The last gear of a micro servo brings 0.147 N m at stall out of the case to a wheel or arm. Heights count from the top of the gear below it, which it must not touch. A fixed 1.3 mm shaft ends at 3.35 mm and has a 0.3 mm point. The driving pinion, 6.0 mm away, has 10 teeth of module 0.3, shifted out by 0.15 modules, and spans -0.15 to 4.25 mm; the wheel under it reaches up to -0.15 mm. The case roof lies between 4.4 and 5.95 mm, with a 4.97 mm hole. Above it the customer's parts need the 20-tooth spline, 4.8 mm over crests and 4.3 mm over roots, up to 9.15 mm, and a 2 × 5 mm tapping screw, whose head seats at 9.85 mm. A thumb pushes down with 40 N. We build 300,000 a year.

Wheel, journal and spline are one acetal moulding, so no joint has to carry the torque. The 30-tooth wheel is 4.1 mm wide because its teeth take 147 / 4.5 = 33 N; I estimate 57 MPa at the roots against a yield of 65, to be tested.

The bore is blind and sits on the end of the shaft. The thumb's 40 N then goes straight into the shaft at 30 MPa, and the gear stays 0.15 mm clear of the one below. The bore has 0.04 mm of play and the 4.85 mm journal 0.12 mm in the roof, so the shaft centres the gear and the roof helps with side loads.

A wheel this thick is cored from below, leaving a 1.0 mm web and three spokes that also take the gates. The screw's 1.6 mm pilot stops 0.9 mm above the shaft. Round the screw, the spline sees about 10 MPa in torsion.

The model, in FreeCAD:

```python
"""Output gear. Its bore is blind and sits on the fixed shaft's whole end, flat and cone, clear of the gear below: a push of 40 N on the horn (the wheel or arm) gives 30 MPa there.

The model's z = 0 is the gear's underside, 0.15 mm above the top of the gear below. The constants in _Z and _TOP, HORN_SEAT and PILOT_END count from the underside of the case, 20.7 mm under the model's z = 0.
"""

import FreeCAD as App
import Part
from FreeCAD import Vector
from math import acos, cos, degrees, pi, radians, sin, tan

ROOT_R = 0.25
DRAFT = 0.6
WALL = 1.05
LEAD_IN = 0.3
MESHES = [(0.2, 9, 47), (0.2, 13, 47), (0.25, 12, 36), (0.3, 10, 30)]
SHIFTS = [0.4, 0.2, 0.15, 0.15]  # each pinion is shifted out and its wheel in, until their teeth are equally strong
TIP_DIAMETERS = [(2.35, 9.6), (3.1, 9.65), (3.5, 9.35), (3.65, 9.4)]  # the moulded pinions keep a rim of 1.2 tooth depths round their bores
PRESSURE_ANGLE, TIP_CLEARANCE, BACKLASH = 20, 0.22, 0.03  # the clearance is in modules
PINION, WHEEL = 0, 1
CENTRES = [m * (small + large) / 2 for m, small, large in MESHES]
WHEEL_FACES = [0.8, 1.0, 2.0, 4.1]
END_FLOAT, SLIP = 0.15, 0.1
RUNNING_PLAY = 0.04  # bores are moulded on ground core pins
GEAR_1_Z = 16.0
GEAR_2_Z = GEAR_1_Z + WHEEL_FACES[0] + 2 * END_FLOAT  # the wheels pass each other by twice the end float
GEAR_3_Z = GEAR_2_Z + WHEEL_FACES[1] + 2 * END_FLOAT
OUTPUT_Z = GEAR_3_Z + WHEEL_FACES[2] + 2 * END_FLOAT
WEB = 1.0
CORE_DRAFT = 2
GEAR_GATES = 3
GEAR_GATE_R = 2.4
GEAR_DIMPLE_H = 0.2
SHAFT_D = 1.3
SHAFT_TOP = 23.9
TIP_ROOM = 0.6
HORN_SCREW_LENGTH = 5.0
HORN_SCREW_PILOT = 1.6
SPLINE_TEETH = 20
SPLINE_D = 4.8
SPLINE_ROOT_D = 4.3
SPLINE_TOP = 29.7
JOURNAL_D = 4.85
JOURNAL_TOP = 26.6
HORN_SEAT = 30.4
PILOT_END = HORN_SEAT - HORN_SCREW_LENGTH - TIP_ROOM
UP, DOWN = Vector(0, 0, 1), Vector(0, 0, -1)


def edges_at(shape, z):
    """The edges that lie level at this height."""
    return [e for e in shape.Edges if abs(e.BoundBox.ZMin - z) < 1e-3 and abs(e.BoundBox.ZMax - z) < 1e-3]


def led_in_hole(d, depth, mouth, direction, angle=90, lead=LEAD_IN):
    """A hole with a lead-in of this depth and cone angle at its mouth."""
    hole = Part.makeCylinder(d / 2, depth, mouth, direction)
    return hole.fuse(Part.makeCone(d / 2 + lead * tan(radians(angle / 2)), d / 2, lead, mouth, direction))


def polar(radius, angle):
    return Vector(radius * cos(radians(angle)), radius * sin(radians(angle)), 0)


def tip_radius(mesh, gear):
    return TIP_DIAMETERS[mesh][gear] / 2


def root_radius(mesh, gear):
    return CENTRES[mesh] - tip_radius(mesh, 1 - gear) - TIP_CLEARANCE * MESHES[mesh][0]


def spline_through(points):
    curve = Part.BSplineCurve()
    curve.interpolate(points)
    return curve.toShape()


def gear_outline(mesh, gear):
    """Involute spur teeth of a mesh's PINION or WHEEL, the first on +x; each root is one full radius."""
    module, teeth, shift = MESHES[mesh][0], MESHES[mesh][1 + gear], SHIFTS[mesh] * (1 if gear == PINION else -1)
    alpha, pitch = radians(PRESSURE_ANGLE), 360 / teeth
    base, root, tip = module * teeth / 2 * cos(alpha), root_radius(mesh, gear), tip_radius(mesh, gear)
    at_base = (pi / 2 + 2 * shift * tan(alpha) - BACKLASH / module / 2) / teeth + tan(alpha) - alpha

    def half_tooth(r):
        return at_base - tan(acos(base / r)) + acos(base / r)

    start = max(base, root)
    for _ in range(10):  # the flank starts where the root's radius runs into it
        half_gap = pi / teeth - half_tooth(start)
        slant = half_gap + acos(base / start)
        start = max(base, (root + start * sin(half_gap) * (1 - sin(slant)) / cos(slant)) / cos(half_gap))
    flank = [(r, degrees(half_tooth(r))) for r in (start + (tip - start) * t for t in (0, 0.1, 0.35, 0.65, 1))]
    foot, crest = flank[0][1], flank[-1][1]
    edges = []
    for a in (k * pitch for k in range(teeth)):
        edges.append(spline_through([polar(r, a - half) for r, half in flank]))
        edges.append(Part.Arc(polar(tip, a - crest), polar(tip, a), polar(tip, a + crest)).toShape())
        edges.append(spline_through([polar(r, a + half) for r, half in flank]))
        edges.append(Part.Arc(polar(start, a + foot), polar(root, a + pitch / 2), polar(start, a + pitch - foot)).toShape())
    return Part.Face(Part.Wire(edges))


def tooth_bevel(root, tip, z):
    """The ring that is turned off the upper ends of teeth, so that their mates slide down into mesh."""
    inner, outer = root - SLIP / 2, tip + SLIP / 2
    base = Vector(0, 0, z - LEAD_IN)
    return Part.makeCylinder(outer, LEAD_IN, base).cut(Part.makeCone(outer, inner, LEAD_IN, base))


def spline_outline(play=0.0):
    """Serrations with flat crests and roots."""
    pitch, crest, root = 360 / SPLINE_TEETH, (SPLINE_D + play) / 2, (SPLINE_ROOT_D + play) / 2
    tooth = [(root, -0.4), (crest, -0.12), (crest, 0.12), (root, 0.4)]
    points = [polar(r, (k + part) * pitch) for k in range(SPLINE_TEETH) for r, part in tooth]
    return Part.Face(Part.makePolygon(points + points[:1]))


def gate_rectangle(length, width, z):
    """A rectangle round the gate on +x."""
    x1, x2, y = GEAR_GATE_R - length / 2, GEAR_GATE_R + length / 2, width / 2
    return Part.makePolygon([Vector(x1, -y, z), Vector(x2, -y, z), Vector(x2, y, z), Vector(x1, y, z), Vector(x1, -y, z)])


face = WHEEL_FACES[3]
journal, top, seat = (z - OUTPUT_Z for z in (JOURNAL_TOP, SPLINE_TOP, SHAFT_TOP))
hub, rim, point = SHAFT_D / 2 + WALL, root_radius(3, WHEEL) - WALL, LEAD_IN + RUNNING_PLAY / 2

gear = gear_outline(3, WHEEL).extrude(Vector(0, 0, face))
gear = gear.fuse(Part.makeCylinder(JOURNAL_D / 2, journal)).removeSplitter()
gear = gear.makeFillet(ROOT_R, [max(edges_at(gear, face), key=lambda e: e.Length)])

spline = spline_outline().extrude(Vector(0, 0, top - journal))
spline.translate(Vector(0, 0, journal))
gear = gear.fuse(spline).removeSplitter()
gear = gear.cut(tooth_bevel(SPLINE_ROOT_D / 2, SPLINE_D / 2, top))

# cored from below between three spokes, which take the gates
depth = face - WEB
slope = depth * tan(radians(CORE_DRAFT))
core = Part.makeCone(rim, rim - slope, depth).cut(Part.makeCone(hub, hub + slope, depth))
core = core.makeFillet(ROOT_R, edges_at(core, depth))
gear = gear.cut(core)

length, spread = rim - hub + WALL, 2 * depth * tan(radians(DRAFT))
spoke = Part.makeLoft([
    gate_rectangle(length, WEB, GEAR_DIMPLE_H),
    gate_rectangle(length + spread, WEB + spread, GEAR_DIMPLE_H + depth),
], True, True)
spokes = [spoke.rotated(Vector(0, 0, 0), UP, k * 360 / GEAR_GATES) for k in range(GEAR_GATES)]
gear = gear.fuse(spokes).removeSplitter()

gear = gear.cut(led_in_hole(HORN_SCREW_PILOT, SPLINE_TOP - PILOT_END, Vector(0, 0, top), DOWN))
gear = gear.cut(led_in_hole(SHAFT_D + RUNNING_PLAY, seat - point, Vector(0, 0, 0), UP))
gear = gear.cut(Part.makeCone((SHAFT_D + RUNNING_PLAY) / 2, SHAFT_D / 2 - LEAD_IN, point, Vector(0, 0, seat - point)))

result = gear
Part.show(result)
```
